A mains inlet with a locking lever is to sit sunk in the rear panel of a plasma unit, with its gasket in the plane of the panel's inner face. The panel has only a window there; this part carries the inlet behind it.

Datum: centre of the inlet, on the panel's inner face.

- Panel window: 50 wide × 119 mm high, same centre. Permanent joint to the panel, which is 2 mm 5052-H32 and is coated after welding.
- Inlet, size 16B: cut-out 35 × 84 mm, four M4 screws on 32 × 103 mm, driven from outside with no access behind.
- Gasket: 48 × 117 mm outside; it needs a flat seat over its whole area.
- The user's hand works the lever, and the cable hangs on the inlet.
- Room behind the panel: the tray's end wall reaches up to 63.3 mm below the centre; the case's side wall is 51 mm away.
- Yearly need: 1,000.

A flat plate welded behind the window puts the gasket's seat exactly in the plane of the panel's inner face. I cut it by laser from 2 mm 5052-H32, which can be spot-welded to the panel and coated with it.

The plate is 94 × 124 mm. It laps the panel by 22 mm on each long side, and that is where the spot welds go, along the middle of the lap. Spot welds in 2 mm aluminium need some 22 mm, or molten metal bursts out at the edge; a plate 76 mm wide would lap by only 13 mm, about 9 mm too little. Hence the width of 94 mm (50 + 2 × 22); the plate's edge still lies 4 mm clear of the case's side wall. Above and below, the lap is only 2.5 mm: the lower edge lies 62 mm under the centre, 1.3 mm clear of the tray's end wall. The gasket's full 48 × 117 mm is backed except at the cut-out.

M4 would find fewer than three turns in this sheet (2 / 0.7). The four holes are therefore 5.4 mm, for nuts pressed in from behind, and the inlet can be screwed on from outside alone.

The part in FreeCAD (millimetres):

```python
"""Connector plate. Behind the rear panel's window, so that the connector's flange lies sunk."""

import FreeCAD as App
import Part
from FreeCAD import Vector

SIDES = (-1, 1)


def grid(dx, dy):
    return [(i * dx / 2, j * dy / 2) for i in SIDES for j in SIDES]


T = 2
CLINCH = {"M3": (4.2, 6.3, 1.5), "M4": (5.4, 7.9, 2)}  # shank, body, height
PLUG_CUT = (35, 84)
PLUG_HOLES = grid(32, 103)
PLUG_PLATE = (94, 124)  # laps the window's long sides by 22, for spot welds


def bore(places, d, depth):
    return [Part.makeCylinder(d / 2, depth, Vector(x, y, -depth)) for x, y in places]


def slab(size, radius, low, high):
    width, length = size
    box = Part.makeBox(width, length, high - low, Vector(-width / 2, -length / 2, low))
    middle = (low + high) / 2
    upright = [e for e in box.Edges if abs(e.CenterOfMass.z - middle) < 0.01]
    return box.makeFillet(radius, upright)


plate = slab(PLUG_PLATE, 4, -T, 0)
plate = plate.cut(slab(PLUG_CUT, 2, -T, 0))
plate = plate.cut(bore(PLUG_HOLES, CLINCH["M4"][0], T))

result = plate
Part.show(result)
```
